Inside a telescopic camera mast, the lower end of the moving tube needs a guide that keeps it central and free of rattle over 300 mm of travel.

- Moving tube: 60 mm square outside, 56 inside, inner corners rounded 4. Two opposite walls have 4.5 mm holes in their middle, 8 above its end.
- Fixed column: square bore, anywhere from 67.65 to 70.35 mm, with a weld bead in the middle of one side.
- An actuator 36 mm across stands on the axis and passes through.
- A 4 mm cable rises 20 mm off the axis in both directions.
- Stock glides may be used: head 10 × 2 mm, stud M5 × 6, with shims of 0.3 to 1.7 mm.
- Side force up to 750 N at full lift.
- Damp, ungreased, slow movement.
- 100 a year.

No fixed size can fit a bore that varies by 2.7 mm, so the guide is adjustable. Its body is 62.8 mm square and 12 thick, leaving 2.4 to 3.8 mm a side. Glides with chosen shims fill 2.3 to 3.7 mm of that, for about 0.2 mm of total play.

Each side has two M5 threads, 13 mm either side of the middle. The glide heads then leave a 16 mm lane for the weld bead. At 750 N, two heads carry about 5 MPa.

I mill it from an acetal block: it doesn't rust, needs no grease and is harmless if it touches the column. At this quantity a mould wouldn't pay.

A plug 55.9 mm square and 15 high enters the tube, with M4 threads opposite the tube's holes. The 40 mm bore clears the actuator by 2 mm all round, and a 10 mm hole passes the cable.

CAD program (CadQuery, mm):

```python
"""Lift shoe."""

from math import cos, radians, sin
import cadquery as cq

PITCH = {3: 0.5, 4: 0.7, 5: 0.8, 6: 1, 8: 1.25, 10: 1.5, 12: 1.75}  # ISO 261 coarse
LIFT_W = 60
LIFT_WALL = 2
MAST_CABLE = (-20, -20)
SHOE_W = 62.8
SHOE_T = 12
GLIDES = [(-13, -6), (13, -6)]


def polar(r, angle, about=(0, 0)):
    return about[0] + r * cos(radians(angle)), about[1] + r * sin(radians(angle))


def radial(r, angle):
    """The plane that touches a cylinder about Z; its y runs along the cylinder."""
    return cq.Plane((*polar(r, angle), 0), (*polar(1, angle + 90), 0), (*polar(1, angle), 0))


def holes(plane, points, d, depth):
    return cq.Workplane(plane).pushPoints(points).circle(d / 2).extrude(-depth)


def tapped(plane, points, d, depth):
    """Blind threads, with the tap drill's run-out below them."""
    return holes(plane, points, d, depth).union(
        holes(plane, points, d - PITCH[d], depth + 2 * PITCH[d])
    )


FOUR_SIDES = (0, 90, 180, 270)

plug = LIFT_W - 2 * LIFT_WALL - 0.1
shoe = (
    cq.Workplane("XY")
    .box(SHOE_W, SHOE_W, SHOE_T, centered=(True, True, False))
    .edges("|Z")
    .fillet(4)
    .translate((0, 0, -SHOE_T))
    .union(
        cq.Workplane("XY")
        .box(plug, plug, 15, centered=(True, True, False))
        .edges("|Z")
        .fillet(4.5)
    )
    .faces(">Z")
    .workplane()
    .hole(40)
    .pushPoints([MAST_CABLE])
    .hole(10)
    .cut(holes(radial(LIFT_W / 2, 90), [(0, 8)], 4, LIFT_W))
)
for angle in FOUR_SIDES:
    shoe = shoe.cut(tapped(radial(SHOE_W / 2, angle), GLIDES, 5, 6.5))

result = shoe
```
